This part closes the underside of a motion platform's base and carries its electrics. Distances run from the platform's centre; angles are seen from above.

- Wall rims at 30°, 150° and 270° reach from 236 to 276 mm. Each has M6 nuts 252 mm out, at 0 and ±80 mm along it, and 6 mm locating pins at ±40.
- At 90°, 210° and 330°, other plates lie in the same plane from 248 mm outward.
- At 30°: a bracket's two M4 screws, 104 mm out, at ±22; an earth screw M4, 186 mm out, at +112 (anticlockwise).
- At 150°: a 3.2 kg power supply, centred 170 mm out, with M4 threads at ±50 × ±70. It blows air down through nine parallel outlets, 80 mm outward × 6 mm across, at 12 mm pitch.
- M4 earth screws, 186 mm out, at 90°, 210° and 330°.
- At 90°: two cable clips with M4 threads, 207 mm out, at ±25.
- 60 a year, indoors.

The loads are light; what counts is that many things land in the right place. A flat plate of 5 mm S235, laser-cut, does that without a fold.

The thickness comes from the M4 screws that enter from above. At 0.7 mm pitch, 5 mm gives seven turns, so the bracket and the earth points need no nuts underneath. These six holes are drilled and tapped. The supply and the clips have their own threads, so they get 4.5 mm clearance holes and are screwed from below.

The edge lies 272 mm out, 4 mm inside the walls' faces. Pin holes of 6.3 mm locate the plate, and the nine 6.6 mm screw holes only clamp it. At the three corners the outline steps back to 229 mm or less, 19 mm short of the neighbouring plates.

Nine slots match the supply's outlets. Four windows take out about 1.3 kg.

The model, in CadQuery:

```python
"""Floor."""

import math
import cadquery as cq

LEG_ANGLES = (90, 210, 330)  # of the platform's three legs; its walls stand midway between them
COS30 = math.cos(math.radians(30))
FLOOR_T = 5
CLEAR = {3: 3.4, 4: 4.5, 5: 5.5, 6: 6.6, 8: 9, 10: 11}
RIM_SCREW_D = 252
FLOOR_SCREWS = (-220, -155, -80, 0, 80, 155, 220)
PILOTS = (-188, -40, 40, 188)
PILOT_HOLE = 6.3
WINDOW_R = 8
SUPPLY_D = 170
SUPPLY_SCREWS = [(x, y) for x in (-50, 50) for y in (-70, 70)]
EXHAUST, EXHAUST_SLOTS = (80, 6), [12 * k for k in range(-4, 5)]
MAINS_R = 207
MAINS_CLIPS = (-25, 25)
LADDER_D = 84
LADDER_SCREWS = [(20, -22), (20, 22)]
DECK_D = 272
FLOOR_STEPS = ((215, 100), (229, 120))
FLOOR_VENT, FLOOR_VENT_R, FLOOR_WINDOW = (112, 84), 122, (100, 62)
FLOOR_EARTH, FLOOR_BOND_R = (186, 112), 186  # earth screws: the one at 30 degrees, and how far out the other three lie


def on_edge(r, d):
    """The point at r along a leg that lies on the side line at d."""
    return r, (d - r / 2) / COS30


def turned(point, angle):
    c, s = math.cos(math.radians(angle)), math.sin(math.radians(angle))
    return point[0] * c - point[1] * s, point[0] * s + point[1] * c


def both_y(half):
    return list(half) + [(x, -y) for x, y in reversed(half)]


def three_cornered(steps, radius):
    """The plate: it lies on the three rims and steps back at each leg."""
    tip = on_edge(steps[-1][0], DECK_D)
    half = [*steps, tip]
    corners = [turned(p, a) for a in LEG_ANGLES for p in both_y(half[::-1])[::-1]]
    tip_r = math.hypot(*tip) - 10  # only the outermost corners lie beyond this

    def reach(edge):
        return math.hypot(edge.Center().x, edge.Center().y)

    return (
        cq.Workplane("XY")
        .polyline(corners)
        .close()
        .extrude(FLOOR_T)
        .edges("|Z")
        .filter(lambda e: reach(e) < tip_r)
        .fillet(radius)
        .edges("|Z")
        .filter(lambda e: reach(e) > tip_r)
        .fillet(4)
    )


vents = (
    cq.Workplane("XY")
    .polarArray(FLOOR_VENT_R, LEG_ANGLES[0], 360, len(LEG_ANGLES))
    .rect(*FLOOR_VENT)
    .extrude(FLOOR_T)
    .edges("|Z")
    .fillet(WINDOW_R)
)
window = cq.Workplane("XY").rect(*FLOOR_WINDOW).extrude(FLOOR_T).edges("|Z").fillet(WINDOW_R)

result = (
    three_cornered(FLOOR_STEPS, 12)
    .cut(vents)
    .cut(window)
    .faces(">Z")
    .workplane(origin=(0, 0, 0))
    .pushPoints([turned((RIM_SCREW_D, y), a - 60) for a in LEG_ANGLES for y in FLOOR_SCREWS[2:5]])
    .hole(CLEAR[6])
    .pushPoints([turned((RIM_SCREW_D, y), a - 60) for a in LEG_ANGLES for y in PILOTS[1:3]])
    .hole(PILOT_HOLE)
    .pushPoints([turned(p, LEG_ANGLES[0] - 60) for p in (FLOOR_EARTH, *[(LADDER_D + x, y) for x, y in LADDER_SCREWS])])
    .hole(4)
    .pushPoints([turned((FLOOR_BOND_R, 0), a) for a in LEG_ANGLES])
    .hole(4)
    .pushPoints([turned((MAINS_R, y), LEG_ANGLES[0]) for y in MAINS_CLIPS])
    .hole(CLEAR[4])
    .pushPoints([turned((SUPPLY_D + x, y), LEG_ANGLES[1] - 60) for x, y in SUPPLY_SCREWS])
    .hole(CLEAR[4])
    .pushPoints([turned((SUPPLY_D, y), LEG_ANGLES[1] - 60) for y in EXHAUST_SLOTS])  # the power supply's air leaves here
    .slot2D(*EXHAUST, LEG_ANGLES[1] - 60)
    .cutThruAll()
)
```
